A 25 kg probe station stands on four air-cushion dampers, and each damper needs a solid column up to the deck. That makes 240 columns a year.

Everything lies on one vertical axis; heights count from the bench. The damper is 36 mm high under load. Its steel cap is 42 mm across and has an M6 stud that stands 12 mm up. The deck's underside is at 86 mm. An M6 screw comes down through the deck and stands 13 mm out of it. The damper must screw out from below while the column stays on the deck.

The nearest neighbours are floor posts, whose sides are 36 mm from the axis.

A quarter of the weight is 61 N, and a user leaning on one stage can add 150 N. The place is dry and at room temperature.

The column fills the height between damper and deck: 86 - 36 = 50 mm. I cut it from 30 mm round bar in 6061, faced square on the lathe, with 0.5 mm chamfers and an M6 thread in each end. The bar's own surface stays as it is.

Strength does not set the diameter. At the threaded ends the load is (61 + 150) N / 679 mm² = 0.3 MPa. The 30 mm gives a broad, square seat against deck and damper, so the M6 screws only clamp and do not have to hold the column upright. It also sits within the damper's 42 mm cap and far inside the posts.

Both threads are 15 mm deep. The damper's 12 mm stud and the deck's 13 mm screw therefore pull the faces together before they reach the bottom. With the drill's run-out each hole is 18 mm deep, and 14 mm of solid bar remains between them.

CAD program (CadQuery, mm):

```python
"""Leg. Stays on the deck; its damper screws in and out from below. z = 0 is its lower face, 36 above the bench."""

import cadquery as cq

PITCH = {2: 0.4, 2.5: 0.45, 3: 0.5, 4: 0.7, 5: 0.8, 6: 1, 8: 1.25}
GROUND_GAP = 5  # with the dampers loaded; it takes 150 N on a stage to put that corner on the bench
SKIRT_H = 87
DECK_LIP = 6
DECK_T = 12
DECK_HEIGHT = GROUND_GAP + SKIRT_H + DECK_LIP
MOUNT_H = 36
MOUNT_THREAD = 6
MOUNT_STUD_L = 12
LEG_D, LEG_L = 30, DECK_HEIGHT - DECK_T - MOUNT_H


def tap(body, face, d, depth):
    """Blind threads, drilled three pitches deeper."""
    pitch = PITCH[d]
    return body.faces(face).workplane().cboreHole(d - pitch, d, depth, depth + 3 * pitch)


leg = cq.Workplane("XY").circle(LEG_D / 2).extrude(LEG_L).edges("%CIRCLE").chamfer(0.5)
for end in (">Z", "<Z"):
    leg = tap(leg, end, MOUNT_THREAD, MOUNT_STUD_L + 3)

result = leg
```
